- Tyre for a light robot car on smooth indoor floors; 4,000 a year.
- Rolling diameter: 67 mm, which sets the car's level.
- Rim: 54 mm seat, 24.6 mm wide. Two ribs, 57 mm across, stand on it, their outer faces 19.4 mm apart.
- Room: a hook on the gearbox stands 15.5 mm inboard of the tyre's middle plane. The car's plate has a notch 80 mm long round the wheel.
- Load: 3.3 N of weight and up to 0.08 N m of drive. Pupils also shove the car sideways.
- It is fitted and replaced by hand, without glue.

Without glue, the tyre must grip by its own stretch. I press it from natural rubber with a bore of 52.8 mm, so it stretches about 2 % onto the 54 mm seat. Each bead stands outside a rib, and the ribs stop it from creeping inward under a sideways shove.

Between the beads the tyre is hollow. This makes room for the ribs, and the 1.7 mm crown can give a little on the floor. A crown filled down to the ribs would add about 7 g.

The tread is 26 mm wide, which leaves 2.5 mm to the gearbox's hook. It has four rows of 25 blocks, 0.8 mm deep: square ones at the shoulders and slanted ones that form chevrons in the middle. Four mould segments shape these blocks, and the soft tyre is then stripped off the ring that cores its hollow.

CAD program (CadQuery, mm):

```python
"""Tyre. As moulded: its beads are 2 % under the rim's size, and stretch onto it."""

import cadquery as cq

TYRE_D, TYRE_W = 67, 26
SIDES = (-1, 1)
END_PLAY = 0.1
RIM_D = 54
RIM_W = 24.6
BEAD_Z, RIM_RIB = 9.7, 1.5
TREAD_BLOCKS, TREAD_DEPTH, TREAD_STAGGER = 25, 0.8, 2
TYRE_WALL, TYRE_CROWN, TYRE_SHOULDER_R, TYRE_GRIP = 1.7, 0.9, 2.8, 1.2
SHOULDER_BLOCK_Z, SHOULDER_BLOCK_L = 7.2, 5.9
CHEVRON_Z, CHEVRON_W, CHEVRON_L, CHEVRON_SKEW, CHEVRON_LEAD = 0.6, 4.9, 5, 3, 2.7


def tyre_section(radius, width, shoulder_r, foot, foot_width):
    """A crowned section in the XZ plane, from the foot radius out."""
    wall = radius - TYRE_CROWN
    return (
        cq.Sketch()
        .arc((wall, -width / 2), (radius, 0), (wall, width / 2))
        .segment((wall, width / 2), (foot, foot_width / 2))
        .segment((foot, foot_width / 2), (foot, -foot_width / 2))
        .segment((foot, -foot_width / 2), (wall, -width / 2))
        .assemble()
        .vertices(">X")
        .fillet(shoulder_r)
        .reset()
    )


def revolved(section):
    """A section turned round the tyre's axis."""
    return cq.Workplane("XZ").placeSketch(section).revolve(360, (0, 0, 0), (0, 1, 0))


def tread_pitch(side, height):
    """One half of the tread, one pitch long: a shoulder block and half a chevron; x round the tyre, y across it."""
    chevron = [(-CHEVRON_L + CHEVRON_SKEW, 0), (CHEVRON_L + CHEVRON_SKEW, 0), (CHEVRON_L - CHEVRON_SKEW, CHEVRON_W), (-CHEVRON_L - CHEVRON_SKEW, CHEVRON_W)]
    plane = cq.Workplane("YZ").workplane(offset=RIM_D / 2 + TYRE_SHOULDER_R)
    block = (
        plane.center(0, side * (SHOULDER_BLOCK_Z + TYRE_W / 4))
        .rect(SHOULDER_BLOCK_L, TYRE_W / 2)
        .extrude(height)
        .edges("|X")
        .fillet(0.8)
    )
    half_chevron = (
        cq.Workplane("YZ")
        .workplane(offset=RIM_D / 2 + TYRE_SHOULDER_R)
        .polyline([(CHEVRON_LEAD + x / 2, side * (CHEVRON_Z + y)) for x, y in chevron])
        .close()
        .extrude(height)
    )
    return block.union(half_chevron)


carcass, seat = TYRE_D / 2 - TREAD_DEPTH, (RIM_D - TYRE_GRIP) / 2

blocks = []
for side in SIDES:
    pitch = tread_pitch(side, TYRE_D / 2 - seat)
    turns = [360 * k / TREAD_BLOCKS + side * TREAD_STAGGER / 2 for k in range(TREAD_BLOCKS)]
    for turn in turns:
        blocks += pitch.rotate((0, 0, 0), (0, 0, 1), turn).solids().vals()

tread = cq.Workplane(obj=cq.Compound.makeCompound(blocks)).intersect(
    revolved(tyre_section(TYRE_D / 2, TYRE_W + 0.4, TYRE_SHOULDER_R, seat, TYRE_W - 0.4))
)
tyre = revolved(tyre_section(carcass, TYRE_W - 0.2, TYRE_SHOULDER_R, seat, RIM_W)).union(tread)

# Hollow between the two beads
tyre = tyre.cut(
    revolved(tyre_section(carcass - TYRE_WALL, 2 * BEAD_Z + 2, 1, RIM_D / 2 + RIM_RIB + END_PLAY, 2 * BEAD_Z))
)
tyre = tyre.cut(
    cq.Workplane("XY").circle(RIM_D / 2 + RIM_RIB + END_PLAY).extrude(BEAD_Z, both=True)
)

result = tyre
```
